- Turns the encoder that reports a drive unit's steering angle, ±90°, within one encoder turn.
- Mates with a steel ring gear: module 1.5, 60 teeth, 20°, 7 mm face, teeth thinned by 0.15 mm. Axes 75 mm apart.
- Heights from the deck's underside: ring teeth −21.5 to −14.5. The encoder's 6 mm shaft hangs down to −22, with a flat 2.5 mm from its axis.
- A bearing of 120 mm diameter round the steering axis reaches down to −12.5.
- Only the encoder's friction loads it. No lubrication, some dust.
- 200 a year.

Seventy-five millimetres between axes and module 1.5 leave 40 teeth. The encoder then turns ±135°, or 270° in all, so no reading repeats.

The load is next to nothing but the mesh runs dry, which suits acetal against steel. The blank is turned from rod, reamed to 6 mm and hobbed. The teeth are thinned by 0.15 mm like the ring's, so the play of 0.3 mm at the ring's 45 mm radius is an error of about 0.4° in steering angle.

The teeth lie below the bearing and pass it by 2 mm. The hub goes up beside it: at 22 mm diameter it leaves 4 mm to the bearing's edge, and at 20 mm overall length it stops 1.5 mm under the deck. An M4 set screw, 15 mm up and so above the teeth, presses on the shaft's flat.

The model, in build123d:

```python
"""Encoder pinion. z runs up from the teeth's lower face, which lies 21.5 mm below the deck's underside."""

import math
from build123d import *

MODULE = 1.5
PINION_TEETH = 40
FACE = 7
BACKLASH = 0.15
ENCODER_SHAFT = 6
PINION_HUB, PINION_L, PINION_SCREW_Z = 22, 20, 15
UP = (0, 0, 1)
ON = (Align.CENTER, Align.CENTER, Align.MIN)


def sin(degrees):
    return math.sin(math.radians(degrees))


def cos(degrees):
    return math.cos(math.radians(degrees))


def radial(angle, radius, z):
    """A place on a round wall, its z pointing outward and its x along the wall."""
    return Plane((radius * cos(angle), radius * sin(angle), z), x_dir=(-sin(angle), cos(angle), 0), z_dir=(cos(angle), sin(angle), 0)).location


def spur_gear(teeth):
    """Involute teeth of 20 degrees, one of them on +x."""
    pitch = MODULE * teeth / 2
    base, tip, root = pitch * cos(20), pitch + MODULE, pitch - 1.25 * MODULE
    involute = lambda r: math.degrees(math.tan(math.acos(base / max(r, base))) - math.acos(base / max(r, base)))
    half = lambda r: 90 / teeth - math.degrees(BACKLASH / 2 / pitch) + involute(pitch) - involute(r)
    at = lambda r, a: (r * cos(a), r * sin(a))
    with BuildSketch() as gear:
        with BuildLine():
            for a in [360 * k / teeth for k in range(teeth)]:
                ThreePointArc([at(r, a - half(r)) for r in (root, pitch, tip)])
                Line(at(tip, a - half(tip)), at(tip, a + half(tip)))
                ThreePointArc([at(r, a + half(r)) for r in (tip, pitch, root)])
                Line(at(root, a + half(root)), at(root, a + 360 / teeth - half(root)))
        make_face()
    return gear.sketch


with BuildPart() as pinion:
    extrude(spur_gear(PINION_TEETH), FACE, dir=UP)
    Cylinder(PINION_HUB / 2, PINION_L, align=ON)
    Hole(ENCODER_SHAFT / 2)
    with Locations(radial(0, PINION_HUB / 2, PINION_SCREW_Z)):
        Hole(2, PINION_HUB / 2)

result = pinion.part
```
